Each flank of the robot has a large plastic skin that screws hold only at its foot. Higher up, three hidden catches per side must keep it from being pulled outward. Reckon with 60 N on each.

The catch is bonded to the skin's flat inner face. That face lies 36 mm outside the outer face of a 2 mm aluminium side frame. The frame has a slot for each catch, 20 mm long and 29 mm high. The skin is put straight in, then slid 12 mm forward, where its screws keep it. It must come off again the same way for repairs.

Take the slot's front edge as the datum. The place is damp, −30 to +55 °C. Two flanks make 4,800 catches a year, and one part for both sides would be welcome.

A strip of 2 mm 5052 aluminium, laser-cut and bent twice, does this without any tool. It is 24 mm high in a 29 mm slot, and symmetrical about its middle, so the same piece turned over serves the other flank.

A pad 28 mm long lies against the skin and gives the adhesive about 24 × 24 mm of flat. A web crosses the gap through the slot. A toe, 16 mm long over the web, turns forward behind the frame.

With the skin held back by 12 mm, the toe passes the 20 mm slot. After the slide, 11 mm of it lies behind the frame. The toe leans 1 mm away from the frame toward its tip, so it finds its way in.

If 60 N acts at the very tip, 15 mm from the web, the bend sees 60 × 15 / 16 mm³ = 56 MPa. That is well under the sheet's yield of about 190.

The part in OpenSCAD (millimetres):

```openscad
// Panel hook, as it sits on the left flank with the skin slid home.
//
// x = 0 is the robot's middle: the side frame's outer face lies at x = 242, the skin's inner face at x = 278.
// Forward is -y, and the slot's front edge lies at y = -5. z = 0 is the middle of the slot's height.

$fn = 96;

HALF = 281;
WALL = 3;
HOOK_H = 24;
HOOK_SLIDE = 12;
SHEET = 2;
FRAME_X = 240;

toe = FRAME_X - 0.2;
pad = HALF - WALL;

function unit(v) = v / norm(v);

// The points of an arc of radius r that rounds the corner p between a and b.
function arc(a, p, b, r) =
    let (
        d = unit(p - a),
        e = unit(b - p),
        turn = atan2(cross(d, e), d * e),
        side = sign(turn),
        centre = p - d * r * tan(abs(turn) / 2) + side * r * [-d.y, d.x],
        start = atan2(-side * d.x, side * d.y),
        steps = ceil($fn * abs(turn) / 360)
    )
    [for (i = [0:steps])
        let (w = start + turn * i / steps)
        centre + r * [cos(w), sin(w)]];

// An outline through corners [x, y, radius].
module rounded(corners) {
    n = len(corners);
    xy = [for (c = corners) [c[0], c[1]]];
    polygon([
        for (k = [0:n - 1])
            let (r = corners[k][2])
            each r > 0 ? arc(xy[(k + n - 1) % n], xy[k], xy[(k + 1) % n], r) : [xy[k]]
    ]);
}

// The section of a sheet t thick that lies left of the line, bent at an inside radius of t.
module folded(line, t) {
    last = len(line) - 1;
    ways = [for (k = [0:last - 1]) unit(line[k + 1] - line[k])];
    bends = [
        for (k = [0:last])
            let (
                a = ways[max(k - 1, 0)],
                b = ways[min(k, last - 1)],
                p = line[k],
                q = p + [-a.y - b.y, a.x + b.x] * t / (1 + a * b),
                radii = k == 0 || k == last ? [0, 0] : cross(a, b) > 0 ? [2 * t, t] : [t, 2 * t]
            )
            [[p.x, p.y, radii[0]], [q.x, q.y, radii[1]]]
    ];
    near = [for (k = [0:last]) bends[k][0]];
    far = [for (k = [last:-1:0]) bends[k][1]];
    rounded(concat(near, far));
}

// bonded in a side panel; it goes through the side frame, and forward behind it, where the panel's screws keep it
module hook() {
    translate([0, 0, -HOOK_H / 2])
        linear_extrude(height = HOOK_H)
            folded([[toe - 1, -HOOK_SLIDE - 4], [toe, -SHEET], [pad, -SHEET], [pad, 26]], SHEET);
}

hook();
```
